The port wing of our patrol drone ends in a flat joint at x=2100 mm from the centre line. It needs a tip that cuts the vortex loss there, yet reaches no more than 120 mm further out, because the shelter is narrow.

At the joint the wing section runs from y=146 to 291 (y aft), about 18 mm thick, with 3.5% camber at 2° incidence, on z=487. The tip is glued to it. A 9.8 mm carbon tube at y=208, z=486 sticks 8 mm out of the joint and must be free to move lengthwise. A lamp lead, 3 mm thick, arrives at y=184, z=486. It must reach a position light at the outer end, which has a 4.9 mm stem, 4.5 mm long.

Expect some 25 N of air load in a gust, and knocks on the ground. 40 are needed each year.

Only 120 mm of width is allowed, so the tip goes up instead of out. It bends through 72° on a 70 mm radius and runs on straight. Its 198 mm of length then adds about 100 mm of width and rises about 150 mm. The chord shrinks from 145 to 36 mm, and the section never gets thinner than 8 mm, which leaves room for the lead.

A curved, hollow, tapering shape would need a split mould. Sintered PA12 prints it whole. The wall is 1 mm between two solid ends. The first 14 mm give a broad glue face and a 10.3 mm blind bore in which the tube can slide. The last 30 mm take the knocks and hold the light in a 5 mm seat.

The lead enters by a 7 mm hole and leaves the hollow by a 4 mm one. The powder comes out the same way.

The model, in build123d:

```python
"""Port wing tip."""

import functools
import math
from bisect import bisect
from build123d import *

SLIDE = 0.25
WING_Z, WING_THICK, WING_CAMBER, WING_INCIDENCE = 487, 0.125, 0.035, 2
WING_JOINTS = (115, 600, 700, 1155, 1670, 2100)  # x of the wing's joints; the tip is glued on at the last
SPAR_SETBACK = 4
TIP_RADIUS, TIP_CANT, TIP_LENGTH = 70, 72, 198
TIP = [(0, 146, 291), (40, 163, 290), (84, 193, 292), (140, 234, 300), (182, 261, 308), (198, 274, 310)]  # along the curl, leading and trailing edge
SKIN = 1
TRAILING_EDGE = 1.6
REAR_SPAR_Y = 208
SPAR_Z = 486
LOOM_Y = 184
REAR_JOINER = (9.8, 0.9)
REAR_JOINER_X = (1075, 2108)
CUT = Mode.SUBTRACT


def peg(a, b, d, mode=Mode.ADD):
    """A cylinder from a to b, in the part that is being built."""
    run = Vector(b) - Vector(a)
    add(Solid.make_cylinder(d / 2, run.length, Plane(a, z_dir=run)), mode=mode)


def facing(at, way, across=None):
    """The place at a point whose z looks that way."""
    return Location(Plane(at, x_dir=across, z_dir=way))


def through(rows, s):
    """The other columns at s, on curves that pass through the rows and never overshoot them."""
    rates = [[(v - u) / (b[0] - a[0]) for u, v in zip(a, b)] for a, b in zip(rows, rows[1:])]
    slopes = [rates[0], *([2 * p * q / (p + q) if p * q > 0 else 0 for p, q in zip(a, b)] for a, b in zip(rates, rates[1:])), rates[-1]]
    k = min(max(bisect([r[0] for r in rows], s) - 1, 0), len(rows) - 2)
    h = rows[k + 1][0] - rows[k][0]
    t = (s - rows[k][0]) / h
    return [(1 + 2 * t) * (1 - t) ** 2 * a + t * (1 - t) ** 2 * h * p + t * t * (3 - 2 * t) * b + t * t * (t - 1) * h * q for a, b, p, q in zip(rows[k], rows[k + 1], slopes[k], slopes[k + 1])][1:]


def spaced(a, b, count):
    return [a + (b - a) * k / (count - 1) for k in range(count)]


def foil_at(row, y):
    """Height of the mean line, and half the thickness, of a four-digit aerofoil at y."""
    front, back, thick, z, camber, incidence = row
    u = max((y - front) / (back - front), 0)
    mean = z + (back - front) * (camber * (4 * u * (1 - u) - 8 / 9) - math.tan(math.radians(incidence)) * (u - 1 / 3))
    return mean, 5 * thick * (0.2969 * math.sqrt(u) - 0.126 * u - 0.3516 * u**2 + 0.2843 * u**3 - 0.1036 * u**4) + u * TRAILING_EDGE / 2


def foil(row, x=0, inset=0):
    """The aerofoil's outline across X; with inset, the room in it, which ends where the skins close in."""
    front, back = row[:2]
    if inset > 0:
        back = max(y for y in spaced(front, back, 400) if foil_at(row, y)[1] > inset + 0.7)

    def skin(t):
        y = front + (back - front) * t * t
        mean, half = foil_at(row, y)
        return Vector(x, y, mean + math.copysign(half, t))

    ts = spaced(-1, 1, 25)
    points = [skin(t) + (skin(t + 1e-4) - skin(t - 1e-4)).normalized().cross(Vector(inset, 0, 0)) for t in ts]
    return Wire([Edge.make_spline(points, parameters=ts), Edge.make_line(points[-1], points[0])])


def tip_place(s):
    """Where the wing tip's section lies, s along the curl."""
    turn = min(s / TIP_RADIUS, math.radians(TIP_CANT))
    run = s - turn * TIP_RADIUS
    x = WING_JOINTS[-1] + TIP_RADIUS * math.sin(turn) + run * math.cos(turn)
    return Location((x, 0, WING_Z + TIP_RADIUS * (1 - math.cos(turn)) + run * math.sin(turn)), (0, -math.degrees(turn), 0))


def tip_body(s0, s1, inset=0):
    def row(s):
        front, back = through(TIP, s)
        return front, back, max(WING_THICK * (back - front), 8), 0, WING_CAMBER, WING_INCIDENCE

    return Solid.make_loft([foil(row(s), 0, inset).moved(tip_place(s)) for s in spaced(s0, s1, 12)])


def tip_point(s):
    """On the way of the tip light's lead."""
    front, back = through(TIP, s)
    return (tip_place(s) * Pos(0, front + 0.33 * (back - front), 0)).position


def light_place():
    return facing(tip_point(TIP_LENGTH), Plane(tip_place(TIP_LENGTH)).x_dir)


@functools.cache
def make_port_wing_tip():
    root = WING_JOINTS[-1]
    with BuildPart() as tip:
        add(tip_body(0, TIP_LENGTH))
        add(tip_body(14, 168, SKIN), mode=CUT)
        with BuildPart(mode=CUT):
            peg((root - 1, REAR_SPAR_Y, SPAR_Z), (REAR_JOINER_X[1] + SPAR_SETBACK, REAR_SPAR_Y, SPAR_Z), REAR_JOINER[0] + 2 * SLIDE)
            peg((root - 1, LOOM_Y, SPAR_Z), tip_point(20), 7)
            peg(tip_point(160), tip_point(TIP_LENGTH - 3), 4)
            with Locations(light_place()):
                peg((0, 0, -5), (0, 0, 1), 5)
    return tip.part


result = make_port_wing_tip()
```
